We need the front and rear slope of a fruit crusher's hopper, one part used twice, 4,000 a year. The hopper is sent flat and put together by the buyer. Its slopes begin at a knee line 8 mm above the top of the housing and end at a rim 283 mm higher. The housing's vertical walls are 160 mm apart inside, with 8 mm holes 85 mm either side of the middle, 24 mm below the knee. The side panels' outer faces are 295 mm apart at the knee and lean out 10.5 degrees. Their edges fold round over the outside of this panel, which leans out 19.6 degrees, and have 5.5 mm holes 7.4 mm in from the corner, at 27, 147 and 267 mm from the fold's lower end, which is 2 mm up the side panel from the knee. The hopper holds 18 kg of fruit, gets hosed down, and a hand rests on the rim.

The panel is a tapered slope with a vertical tab below. I cut it from 1 mm DC01, fold it and coat it with food-grade powder; 1 mm keeps the hopper light, and the folds stiffen it.

The slope widens from 290 mm at the knee to 395 mm at the rim, which stops it 2.3 mm short of the side panels' outer faces and clear of their bends. Six 5.5 mm holes match the folded edges.

At the knee the sheet bends back by 19.6 degrees into a 35 mm tab that lies flat against the inside of the housing wall. Juice then runs off inside the housing. Two 6.6 mm holes in the tab take M6 bolts, and the wall's larger holes absorb the error. The top edge is folded over in an 8 mm hem, so that the hand rests on a rounded edge.

The model, in CadQuery:

```python
"""Front panel, with the slope laid flat: its outer face is on z = 0, the origin is the middle of the knee,
x runs along the knee, y up the slope and z into the hopper.
The heights named _Z are taken on the standing crusher, from the underside of its frame; the knee is at 147.
"""

import cadquery as cq
from math import acos, atan, cos, degrees, hypot, sin, tan

M5_CLEAR = 5.5
M6_CLEAR = 6.6
RAIL_GAP = 300
PLATE = 1.5
HOUSING_L = RAIL_GAP - 1
THROAT = 160
HOPPER_BOLT_X, HOPPER_BOLT_Z = 85, 123
SHEET, SHEET_R = 1, 1
MOUTH_W, MOUTH_D, RIM_Z = 400, 363, 430
KNEE_X, KNEE_Z = HOUSING_L / 2 - PLATE - 0.5, 147
FRONT_LEAN = atan(((MOUTH_D - THROAT) / 2 - SHEET) / (RIM_Z - KNEE_Z))
SIDE_LEAN = atan((MOUTH_W / 2 - KNEE_X) / (RIM_Z - KNEE_Z))
HEM, HEM_R, FRONT_HEM_BACK = 8, 0.5, 4
TAB = 35  # reaches down into the housing
LAP_HOLE = 5.5
SCREW_FIRST, SCREW_PITCH, SCREWS = 27, 120, 3


def both_sides(points):
    return points + [(-x, y) for x, y in reversed(points)]


FRONT_PLACE = cq.Plane((0, -THROAT / 2, KNEE_Z), (-1, 0, 0), (0, cos(FRONT_LEAN), sin(FRONT_LEAN)))
SIDE_PLACE = cq.Plane((KNEE_X, 0, KNEE_Z), (0, -1, 0), (-cos(SIDE_LEAN), 0, sin(SIDE_LEAN)))


def corner_screw_places():
    """On the outside of the lap at the front right corner."""
    def lap_root(up):
        rise = up * cos(SIDE_LEAN) + (SHEET + SHEET_R) * sin(SIDE_LEAN)
        return THROAT / 2 + rise * tan(FRONT_LEAN) - SHEET_R / cos(FRONT_LEAN), up

    (x0, y0), (x1, y1) = lap_root(2), lap_root((RIM_Z - KNEE_Z) / cos(SIDE_LEAN) - 2 * SHEET)
    corner = acos(sin(FRONT_LEAN) * sin(SIDE_LEAN))
    length = hypot(x1 - x0, y1 - y0)
    screws = [SCREW_FIRST + i * SCREW_PITCH for i in range(SCREWS)]

    # the lap turns about the centre of its bend
    pivot = SHEET + SHEET_R
    out = LAP_HOLE * cos(corner) + pivot * sin(corner)
    height = pivot + LAP_HOLE * sin(corner) - pivot * cos(corner)
    edge = cq.Plane((x1, y1, 0), (x0 - x1, y0 - y1, 0), (0, 0, 1))
    return [SIDE_PLACE.toWorldCoords(edge.toWorldCoords((length - s, out, height))) for s in screws]


def edge(up):
    return KNEE_X + up * cos(FRONT_LEAN) * tan(SIDE_LEAN) - SHEET - SHEET_R - 0.3, up


(x0, y0), (x1, y1) = edge(SHEET_R * tan(FRONT_LEAN / 2)), edge((RIM_Z - KNEE_Z) / cos(FRONT_LEAN) - 2 * SHEET)
screws = [FRONT_PLACE.toLocalCoords(place) for place in corner_screw_places()]

face = (
    cq.Workplane("XY")
    .polyline(both_sides([(x0, y0), (x1, y1)]))
    .close()
    .pushPoints(both_sides([(p.x, p.y) for p in screws]))
    .circle(M5_CLEAR / 2)
    .extrude(SHEET)
)

# hem folded back flat over the top edge
hem_mid = SHEET + HEM_R
hem_top = 2 * hem_mid
hem = (
    cq.Workplane("YZ")
    .moveTo(y1, 0)
    .threePointArc((y1 + hem_mid, hem_mid), (y1, hem_top))
    .lineTo(y1 - HEM, hem_top)
    .lineTo(y1 - HEM, hem_top - SHEET)
    .lineTo(y1, hem_top - SHEET)
    .threePointArc((y1 + HEM_R, hem_mid), (y1, SHEET))
    .close()
    .extrude(x1 - FRONT_HEM_BACK, both=True)
    .edges("|Z")
    .edges("<Y")
    .fillet(2)
)

# tab bent down at the knee, with the hopper bolt holes
bend = (
    cq.Workplane("XZ", origin=(0, y0, 0))
    .center(0, SHEET / 2)
    .rect(2 * x0, SHEET)
    .revolve(
        degrees(FRONT_LEAN),
        (0, -SHEET_R - SHEET / 2, 0),
        (1, -SHEET_R - SHEET / 2, 0),
    )
)
bolt_y = -(KNEE_Z - y0 - HOPPER_BOLT_Z)
leg = (
    cq.Sketch()
    .push([(0, -TAB / 2)])
    .rect(2 * x0, TAB)
    .reset()
    .vertices("<Y")
    .fillet(2)
    .reset()
    .push([(-HOPPER_BOLT_X, bolt_y), (HOPPER_BOLT_X, bolt_y)])
    .circle(M6_CLEAR / 2, mode="s")
    .reset()
)
leg_plane = cq.Plane(
    origin=(0, y0 - SHEET_R * sin(FRONT_LEAN), SHEET_R * (cos(FRONT_LEAN) - 1)),
    xDir=(1, 0, 0),
    normal=(0, -sin(FRONT_LEAN), cos(FRONT_LEAN)),
)
tab = cq.Workplane(leg_plane).placeSketch(leg).extrude(SHEET)

result = face.union(hem).union(bend).union(tab)
```
